This valve drives a pool cleaner: water sucked through it must make it snap shut and reopen. Heights run from its seat, in mm.

- Seat: a 26 mm inlet in the floor of a bore 42 across, which widens by 0.62° a side. Seal here without end load.
- A sleeve's foot holds it down at height 3.15. The foot has two slots, 4.6 wide and up to height 7, which must line up with the ribs below. Over each rib the sleeve also has a window, 16 wide and from height 12.7 to 82.5, into which the rib can bow.
- Outlet: a rigid pipe, 28 across, is pushed in from height 83 down to 70. A hard ring of 31.9 bore, 5 high, clamps it at 74 to 79.
- Outside: the space round it is open to the suction at that pipe's far end, where the pipe's bore is 22.7.
- It is moulded round a TPU spring: rings of radius 14.4 to 17.8 at heights 2.4 to 5.4 and 66 to 69, joined by two ribs 3 wide on opposite sides, from radius 13.8 to 17.4.
- Pulsing starts at 1.5 L/s or less, with 0.3 bar available.
- Leaves pass through. Chlorinated water.
- 40,000 a year.

A 2 mm wall of 55 Shore A TPE is soft enough to shut under a fraction of the 0.3 bar. It is injection moulded over the TPU spring, on two cores that meet in the waist.

The 26 mm bore flattens to 25 × 12.4 mm at height 36, an area of 243 mm². At 1.2 L/s the water runs there at 4.9 m/s, and ½ρv² is 0.12 bar. At the outlet pipe's far end, which sets the pressure outside, the water runs at 3.0 m/s and ½ρv² is 0.04 bar, so at most 0.08 bar draws the lips together. I expect pulsing to start near this flow; it is to be tested. The waist's narrow edges face the ribs, so the ribs bow as it shuts and then, with the suction outside, open it.

A bead round the 3 mm flange is about 0.2 mm larger in radius than the bore, and so seals without end load. Two keys, 4 mm wide, turn the sleeve to the ribs. The outlet socket, 27.5 mm wide, stretches by about 2 % over the pipe, and a groove outside it holds the ring.

The part in CadQuery (millimetres):

```python
"""Diaphragm."""

import math
import cadquery as cq

SEAT = 20
CHAMBER_R = 21
FLANGE_T, FLANGE_BEAD, VALVE_L, VALVE_R, VALVE_T, WAIST, WAIST_AT = 3, 0.25, 83, 13, 2, 6.5, 36
KEY_W, KEY_H = 4, 6.5
SOCKET_R, RING_BORE, RING_H = 13.75, 15.95, 5
CAGE_FROM, CAGE_TO, CAGE_R = 2.4, 69, 17.8
INNER_FROM = 90


def tan(degrees):
    return math.tan(math.radians(degrees))


def turned(profile):
    """The solid of a profile of (radius, height) about the z axis."""
    return cq.Workplane("XZ").polyline(profile).close().revolve(360, (0, 0, 0), (0, 1, 0))


def post(r, start, end, draft=0.0):
    """A round post along z whose radius shrinks from start to end by the draft."""
    return turned([(0, start), (r, start), (r - abs(end - start) * tan(draft), end), (0, end)])


def valve_waist(wall):
    """The diaphragm's flattened length, or with no wall the passage in it."""
    ends = (CAGE_FROM + 4, CAGE_TO - 4)
    rows = [
        (ends[0], VALVE_R),
        ((ends[0] + WAIST_AT) / 2, (VALVE_R + WAIST) / 2 - 0.5),
        (WAIST_AT, WAIST),
        ((ends[1] + WAIST_AT) / 2, (VALVE_R + WAIST) / 2 - 0.5),
        (ends[1], VALVE_R),
    ]
    sections = [
        cq.Wire.makeEllipse(
            VALVE_R + wall + 0.3 * abs(z - WAIST_AT) / (ends[1] - WAIST_AT) - 0.5,
            high + wall - 0.3,
            cq.Vector(0, 0, z),
            cq.Vector(0, 0, 1),
            cq.Vector(1, 0, 0),
        )
        for z, high in rows
    ]
    return cq.Workplane(obj=cq.Solid.makeLoft(sections))


def make_diaphragm_ribs():
    """The springy cage, 90 Shore A, that is moulded into the diaphragm's outside; its ribs bow out as the waist shuts."""
    inner = VALVE_R + VALVE_T - 0.6
    cage = (
        cq.Workplane("XY")
        .pushPoints([(side * (inner + CAGE_R - 1) / 2, 0, (CAGE_FROM + CAGE_TO) / 2) for side in (1, -1)])
        .box(CAGE_R - inner + 0.2, 3, CAGE_TO - CAGE_FROM - 3)
    )
    for z, inward in ((CAGE_FROM, 1), (CAGE_TO, -1)):
        cage = cage.union(
            turned([(inner, z), (CAGE_R, z + inward * 0.3), (CAGE_R, z + inward * 2.7), (inner, z + inward * 3)])
        )
    return cage


def valve_passage():
    low, high, socket = CAGE_FROM + 4, CAGE_TO - 4, INNER_FROM - SEAT
    return (
        valve_waist(0)
        .union(post(VALVE_R + 0.1, 0, low, draft=1))
        .union(turned([
            (0, high), (VALVE_R - 0.1, high), (VALVE_R, socket),
            (SOCKET_R - 0.07, socket), (SOCKET_R + 0.07, VALVE_L), (0, VALVE_L),
        ]))
    )


def valve_tube():
    """From the inlet flange along z; the flange's bead seals in the chamber's bore. Its waist shuts toward y = 0; in 55 Shore A it is expected to start to pulse near 1.2 L/s, which is to be tested."""
    outer, low, high, groove = VALVE_R + VALVE_T, CAGE_FROM + 4, CAGE_TO - 4, INNER_FROM - SEAT + 4
    bead, floor, land = CHAMBER_R + FLANGE_BEAD, SOCKET_R + VALVE_T, RING_BORE + 0.65
    valve = (
        turned([
            (0, 0), (bead - 0.9, 0), (bead, 1.2), (bead, 2), (bead - 0.5, FLANGE_T),
            (outer, FLANGE_T + 0.3), (outer, low), (0, low),
        ])
        .union(valve_waist(VALVE_T))
        .union(turned([
            (0, high), (outer, high), (outer, CAGE_TO + 1), (land, CAGE_TO + 3),
            (land, groove), (floor, groove), (floor, groove + RING_H), (land, groove + RING_H),
            (land, VALVE_L - 2), (floor - 0.2, VALVE_L), (0, VALVE_L),
        ]))
        .cut(valve_passage())
    )
    # keys, which turn the sleeve's windows to the ribs
    key = (
        cq.Workplane("XZ")
        .polyline([
            (CAGE_R - 1, 2), (bead - 0.1, 2), (bead - 0.1, KEY_H - 1),
            (bead - 1.1, KEY_H), (CAGE_R - 1, KEY_H),
        ])
        .close()
        .extrude(KEY_W / 2, both=True)
        .intersect(post(bead - 0.1, 0, KEY_H))
    )
    return valve.union(key).union(key.rotate((0, 0, 0), (0, 0, 1), 180))


result = valve_tube().cut(make_diaphragm_ribs())
```
